Motor, air valve and wiring of a CNC rotary table sit under an aluminium cover, and this part seals the joint between the cover's flange and the cast-iron housing against flood coolant, with traces of oil and grease inside; 1,200 a year. Both faces are milled flat and end 0.85 mm apart, and the flange is 118 mm wide and 178.5 mm high with 4 mm corners. Measured up from the flange's lower edge, the cover's opening is 104 mm wide, starts at 8 mm with lower corners of 27.5 mm radius, slopes inward from 156 mm (corner radius 9.5 mm) and ends at 171.5 mm in a ridge 30 mm wide (corner radius 15.5 mm); four M6 screws pass at 7.5 and 171.5 mm, 52 mm either side of the middle.

With only four screws, up to 164 mm apart, the flange presses less between them than beside them. A soft sheet makes up for that. The gasket is 1 mm thick and closes to 0.85 mm, a squeeze of 15%.

It covers the whole flange, so its outline is the flange's and its window is the cover's opening. The narrowest land is 7 mm, along the sides and over the ridge. The screws pass through the corners, where the opening's round and sloping corners leave the widest land. Their 6.6 mm holes keep at least 3.7 mm of rubber to the outer edge, and more than that to the window, so coolant that creeps in along a screw still meets a sealed face.

NBR stands oil, grease and coolant. The gasket is flat and has one thickness, so a steel-rule die cuts outline, window and holes from sheet in one stroke, and no mould has to be paid for at 1,200 a year.

The model, in CadQuery:

```python
"""Gasket, drawn flat: x runs across the flange, whose middle lies at WORM_Y; y runs up it, from 5 mm below its lower edge."""

import cadquery as cq

CLEAR = {3: 3.4, 4: 4.5, 5: 5.5, 6: 6.6}


def both_sides(corners):
    """One side's corners (distance from the flange's middle, height, radius), and their mirror images."""
    return [(WORM_Y + side * y, z, r) for side in (1, -1) for y, z, r in corners[::side]]


WORM_Y = 75
GASKET_T = 1  # the gasket is drawn at its free thickness
COVER_WALL = 4.5
COVER_W, COVER_Z, COVER_BOLTS_W, COVER_BOLTS_Z = 118, (5, 183.5), 104, (12.5, 176.5)
HOOD_W, HOOD_FLOOR, HOOD_EAVES, HOOD_RIDGE, RIDGE_W = 113, 8.5, 164, 181, 32
HOOD_CORNERS = both_sides([(HOOD_W / 2, HOOD_FLOOR, 32), (HOOD_W / 2, HOOD_EAVES, 14), (RIDGE_W / 2, HOOD_RIDGE, 20)])
COVER_CORNERS = both_sides([(COVER_W / 2, z, 4) for z in COVER_Z])
COVER_HOLES = [(WORM_Y + s * COVER_BOLTS_W / 2, z) for z in COVER_BOLTS_Z for s in (-1, 1)]


def rounded(corners, inset=0):
    """A flat plate from its corners as (x, y, radius), drawn in by inset."""
    outline = cq.Workplane("XY").polyline([corner[:2] for corner in corners]).close()
    if inset:
        outline = outline.offset2D(-inset)
    plate = outline.extrude(GASKET_T)
    for x, y, r in corners:
        corner = cq.selectors.NearestToPointSelector((x, y, GASKET_T / 2))
        plate = plate.edges("|Z").edges(corner).fillet(r - inset)
    return plate


gasket = (
    rounded(COVER_CORNERS)
    .cut(rounded(HOOD_CORNERS, COVER_WALL))
    .faces(">Z")
    .workplane(origin=(0, 0, 0))
    .pushPoints(COVER_HOLES)
    .hole(CLEAR[6])
)

result = gasket
```
